- Closes the encoder end of a servo motor against carton dust (IP40) and knocks. It carries no working load.
- Datum: the joint face of the motor's rear housing, outward positive.
- Rear housing: 55 mm square, with a 46 mm round opening and four M3 threads, 10 mm deep, at ±20 and ±20 mm. Four 6 mm counterbores for the housing's own screws open in the same face, at ±23.5 mm across and ±14.8 mm up.
- Encoder: 35 mm across, on the motor's axis, reaching out to 12 mm. Its cable plug sits at 5 mm, on a seat 12 mm above the axis, and its wires leave upward before they turn back into the housing.
- Seal: an O-ring of 47 mm inside diameter and 1 mm cord, between the two faces.
- Earth: the motor runs on 230 V, and the cover takes its earth from the housing through the joint faces, which are bare metal.
- The cover comes off to reach the encoder.
- 1,000 a year.

The encoder stands 12 mm out of the housing, so the cover is a shallow cup with a room 13.5 mm deep. That leaves 1.5 mm in front of the encoder. The room is 44 mm across, which gives 10 mm above the plug's seat for the plug and the bend of its wires.

I mill it from 6061 plate, as 1,000 a year of so plain a shape does not pay for a casting die.

The O-ring groove is in the joint face, 1.5 mm wide and 0.8 mm deep, so the 1 mm cord is squeezed by 20%. Its inner edge, at 46.5 mm, lies just outside the housing's 46 mm opening, and its outer edge, at 49.5 mm, just inside the four counterbores, so the cord seals on flat metal. Between groove and room there is a 1.25 mm wall.

The four screw holes lie in the corners, outside the seal, so they open no way in for dust. The cover is 54 mm square and 16 mm thick, with a round boss 1 mm high on its end. It is painted black, except on the joint face: that is masked and stays bare, as paint there would cut the cover off from earth.

The model, in FreeCAD:

```python
"""Motor end cover."""

import FreeCAD as App
import Part
from FreeCAD import Vector


def four(x, y):
    return [(x, y), (-x, y), (-x, -y), (x, -y)]


CLEAR = {2.5: 2.9, 3: 3.4, 4: 4.5, 5: 5.5, 6: 6.6}
EDGE = 0.3
END_L = 16
SEAL_D = 48
SEAL_GROOVE_W = 1.5
SEAL_GROOVE_DEPTH = 0.8
END_ROOM_D = 44
END_W, END_R, BOSS_D, BOSS_L, END_BOLTS = 54, 4, 49, 1, four(20, 20)
END_FLOOR = 2.5
CENTRE = [(0, 0)]


def boss(d, z0, z1, spots=CENTRE):
    return Part.makeCompound([Part.makeCylinder(d / 2, z1 - z0, Vector(x, y, z0)) for x, y in spots])


def hole(shape, d, z0, z1, spots=CENTRE):
    return shape.cut(boss(d, z0, z1, spots))


def block(w, h, r, length):
    """A housing's body, with both rims broken."""
    body = Part.makeBox(w, h, length, Vector(-w / 2, -h / 2, 0))
    body = body.makeFillet(r, [e for e in body.Edges if e.BoundBox.ZLength > length / 2])
    return body.makeChamfer(EDGE, [e for e in body.Edges if e.BoundBox.ZLength < length / 2])


def ring(d, bore, length):
    return hole(boss(d, 0, length), bore, 0, length)


p = block(END_W, END_W, END_R, END_L)
p = p.fuse(boss(BOSS_D, END_L, END_L + BOSS_L)).removeSplitter()
p = hole(p, END_ROOM_D, 0, END_L - END_FLOOR)
p = p.cut(ring(SEAL_D + SEAL_GROOVE_W, SEAL_D - SEAL_GROOVE_W, SEAL_GROOVE_DEPTH))
p = hole(p, CLEAR[3], 0, END_L, END_BOLTS)

result = p
Part.show(result)
```
